One side of the robot's wrist is carried by a reducer, the other by a ball bearing of 40 mm bore, 52 mm outside and 7 mm width. This piece links that bearing to the forearm and lets the cables through.

Datum: the forearm's outer seat, and the wrist axis. A 43 mm bore runs 16 mm deep from the seat. The bearing sits in the wrist, from 17 to 24 mm deep. Four M3 threads surround the bore on a 51 mm circle, at 45° to the forearm. A 4 mm gauge hole at 32 mm from the axis must stay open.

The reducer alone fixes the wrist sideways, so the bearing may not be clamped. Cables and their holder need a clear way of 32 mm. The wrist swings ±120° at 237°/s, with up to 600 N across the bearing. It goes in last, from outside. 200 a year.

It is a flanged bush, so I turn it from 6061-T6 tube, with journal and pilot in one chucking to keep them concentric.

The journal is 39.99 mm, a sliding fit in the bearing. The pilot is 42.97 mm in the 43 mm bore. Its shoulder stops at 16.7 mm, 0.3 mm short of the bearing, so the pivot guides the wrist without pushing it sideways.

The cables set the bore at 33 mm, which leaves a 3.5 mm wall at the journal. With 600 N acting 4.5 mm beyond the forearm's bore, the bending stress is 2,700 Nmm / 3,370 mm³ = 0.8 MPa, so strength decides nothing here. Both ends of the bore are bevelled where the harness passes.

The flange is 3 mm thick and 58 mm wide, which leaves the gauge hole clear by 1 mm. Four 3.4 mm holes take the screws.

CAD program (CadQuery, mm):

```python
"""Wrist pivot."""

import cadquery as cq

CLEAR = {2.5: 2.7, 3: 3.4, 4: 4.5, 5: 5.5, 6: 6.6}
LEAD = 0.5  # lead-in of seats and spigots
FIT = 0.03  # taken off a spigot's diameter
FLOAT = 0.3  # end play of the support bearings: the reducer alone locates a link
BEARING_BORE, BEARING_WIDE = 40, 7  # 6808
PILOT, LONG, FLANGE, THICK, BORE = 43, 17, 58, 3, 33
SCREW_CIRCLE = 51

journal, pilot, shoulder, tip = (BEARING_BORE - 0.01) / 2, (PILOT - FIT) / 2, LONG - FLOAT, LONG + BEARING_WIDE

result = (
    cq.Workplane("XZ")
    .polyline([
        (BORE / 2 + 2, -THICK),
        (FLANGE / 2, -THICK),
        (FLANGE / 2, 0),
        (pilot, 0),
        (pilot, shoulder - LEAD),
        (pilot - LEAD, shoulder),
        (journal, shoulder),
        (journal, tip - LEAD),
        (journal - LEAD, tip),
        (BORE / 2 + 1.5, tip),
        (BORE / 2, tip - 1.5),
        (BORE / 2, 2 - THICK),
    ])
    .close()
    .revolve(360, (0, 0), (0, 1))
    .faces("<Z")
    .workplane(origin=(0, 0, 0))
    .polarArray(SCREW_CIRCLE / 2, 45, 360, 4)
    .hole(CLEAR[3])
)
```
